Crews lash covers and light target dressing to our tracked vehicle with 25 mm straps and thin cord. We want a lashing point that sits on the hull's sloping shoulder, four to a side, so 480 a year.

Take the shoulder's lower outer edge as datum. From there the surface rises inward by 39.5 mm over 64 mm, in 1.5 mm painted steel. Nothing may stand outside that edge, or more than 40 mm above it, because the deck begins there. Each point may take up to 250 mm of length.

A strap must go in from above and come out at the side. Pulls are by hand. Rain and mud must run out again.

A strap that enters above and leaves at the side wants two faces with a hollow behind them. I fold an angle that closes against the slope: a level top 124 x 49.5 mm and an upright face 31 mm high. Its outer face stands 2 mm inside the hull's edge and its top 33 mm above it.

The top has four oval openings of 44 x 13 mm and the face two of 46 x 16, so a 25 mm strap passes both. Between them are narrow eyes and 4 mm holes for cord. The ends stay largely open, which lets water and mud out.

Hand pulls allow 1.2 mm steel, laser-cut and folded. Lips 8 mm deep along the ends stiffen the perforated sheet. The free edges of top and face meet the shoulder, where they can be tack-welded.

The part in FreeCAD (millimetres):

```python
"""Edge bracket. Its origin is the middle of the outer top edge; y runs inboard."""

import FreeCAD as App
import Part
from FreeCAD import Vector

SIDES = (-1, 1)  # the bracket's two ends, along x
RIGHT = Vector(1, 0, 0)
LEFT = Vector(0, 1, 0)
UP = Vector(0, 0, 1)
thin_sheet = 1.2
hull_half = 442
band_top = 464
ledge_z = 503.5
deck_half = 378
shoulder_slope = (ledge_z - band_top) / (hull_half - deck_half)
bracket_length = 124
bracket_y = 440
bracket_z = 497
bracket_lip = 8
bracket_top_ovals, bracket_face_ovals, bracket_oval_pitch = (22, 6.5), (23, 8), (56, 20)  # half axes
bracket_top_eye, bracket_face_eyes, bracket_eye_pitch = (2.5, 10), (2, 4.5), 13
bracket_hole, bracket_hole_pitch, bracket_top_rows, bracket_face_rows = 4, 54, 35, 17


def flange(a, b, old, new, width, thick):
    """An edge flange from a to b with its bend, which turns the sheet from the direction "old" to "new"
    with an inner radius of one thickness."""
    radius = 2 * thick
    start, end = a - old * radius, b - old * radius
    section = Part.Face(Part.makePolygon([start, end, end + new * thick, start + new * thick, start]))
    bend = section.revolve(start + new * radius, old.cross(new), 90)
    start, end = a + new * radius, b + new * radius
    outline = Part.Face(Part.makePolygon([start, end, b + new * width, a + new * width, start]))
    return [bend, outline.extrude(old * -thick)]


def oval(centre, half_axes, upward, way):
    """An elliptic cutter; its half axes lie along x and along "upward"."""
    across, along = RIGHT * half_axes[0], upward * half_axes[1]
    major, minor = (across, along) if half_axes[0] > half_axes[1] else (along, across)
    ellipse = Part.Ellipse(centre + major, centre + minor, centre)
    return Part.Face(Part.Wire(ellipse.toShape())).extrude(way)


half, t = bracket_length / 2, thin_sheet
high = bracket_z - band_top - (hull_half - bracket_y + t) * shoulder_slope
deep = bracket_y - hull_half + (bracket_z - t - band_top) / shoulder_slope
flat_half = half - 2 * t  # where the end bends start

top = Part.makeBox(2 * flat_half, deep - 2 * t, t, Vector(-flat_half, 2 * t, -t))
face = Part.makeBox(2 * flat_half, t, high - 4, Vector(-flat_half, 0, -high))
sheets = [face] + flange(Vector(3 - half, 0, 0), Vector(half - 3, 0, 0), LEFT * -1, UP * -1, 4, t)
for s in SIDES:
    sheets += flange(Vector(s * half, 4, 0), Vector(s * half, deep - 12, 0), RIGHT * s, UP * -1, bracket_lip, t)
    sheets += flange(Vector(s * half, 0, -bracket_lip - 1), Vector(s * half, 0, 5 - high), RIGHT * s, LEFT, bracket_lip, t)
part = top.multiFuse(sheets).removeSplitter()

cutters = []

# openings in the top
down = UP * -t
middle = deep / 2 + 1
for i in SIDES:
    for j in SIDES:
        centre = Vector(i * bracket_oval_pitch[0] / 2, middle + j * bracket_oval_pitch[1] / 2, 0)
        cutters.append(oval(centre, bracket_top_ovals, LEFT, down))
cutters.append(oval(Vector(0, middle, 0), bracket_top_eye, LEFT, down))
for i in (-1, 0, 1):
    for j in SIDES:
        centre = Vector(i * bracket_hole_pitch, middle + j * bracket_top_rows / 2, 0)
        cutters.append(Part.makeCylinder(bracket_hole / 2, t, centre, down))

# openings in the face
inboard = LEFT * t
middle = -high / 2 - 1
for i in SIDES:
    cutters.append(oval(Vector(i * bracket_oval_pitch[0] / 2, 0, middle), bracket_face_ovals, UP, inboard))
    cutters.append(oval(Vector(0, 0, middle + i * bracket_eye_pitch / 2), bracket_face_eyes, UP, inboard))
    for j in SIDES:
        centre = Vector(i * bracket_hole_pitch, 0, middle + j * bracket_face_rows / 2)
        cutters.append(Part.makeCylinder(bracket_hole / 2, t, centre, inboard))

result = part.cut(cutters)
Part.show(result)
```
